Each side of an oven door has an upright with two parallel steel webs, 1.5 mm thick and 23 mm apart inside. Three identical pins cross them: the door's pivot, the guide that stops the opening door, and a stop for a catch.

- The pin stays in the door for life and must not loosen.
- Moving parts on it have 8 mm bores and need about 0.2 mm of play.
- Fixing it must not squeeze the webs together, because a link and its brake work between them.
- Worst load: 2.7 kN from the 2.5 mm thick link, at mid-span, when the open door is leaned on.
- The webs' holes can be made to suit.
- Outside the webs 3 mm is free.
- It works warm and is rarely greased again.
- Six per oven: 600,000 a year.

A plain rivet would pull the webs together as it is set. This one has a shoulder. It passes through one web and stops against the inside of the other, so its length is 23 + 1.5 = 24.5 mm. Only a 6 mm tenon goes through the second web, and it is spun over to an 8.5 mm head.

The shoulder is 7.8 mm, for 0.2 of play in 8 mm bores. As a simple beam, 2.7 kN at mid-span gives about 16.5 N m and 355 MPa, too much for mild steel. I choose 16MnCr5, cold headed, with the shoulder case-hardened against wear and the tenon left soft for setting.

Both heads are 1.5 mm high and stay within the free 3 mm. At this volume heading wastes almost no steel, and one pin for all three places needs one tool.

The model, in CadQuery:

```python
"""Pivot rivet."""

import cadquery as cq

UPRIGHT_W = 26
UPRIGHT_T = 1.5
RIVET_D = 7.8
RIVET_HEAD = 11
RIVET_H = 1.5
TENON_D = 6
TENON_HEAD = 8.5
CROSS_RIVET = (UPRIGHT_W - UPRIGHT_T, UPRIGHT_T)


def make_shoulder_rivet(shoulder, sheet, is_set=True):
    tail = RIVET_H if is_set else RIVET_H * (TENON_HEAD / TENON_D) ** 2
    rivet = (
        cq.Workplane("XY")
        .circle(RIVET_HEAD / 2)
        .extrude(RIVET_H)
        .faces("<Z")
        .workplane()
        .circle(RIVET_D / 2)
        .extrude(shoulder)
        .faces("<Z")
        .workplane()
        .circle(TENON_D / 2)
        .extrude(sheet + tail)
    )
    if is_set:
        head = (
            cq.Workplane("XY", origin=(0, 0, -shoulder - sheet))
            .circle(TENON_HEAD / 2)
            .extrude(-RIVET_H)
        )
        rivet = rivet.union(head)
    return rivet


result = make_shoulder_rivet(*CROSS_RIVET)
```
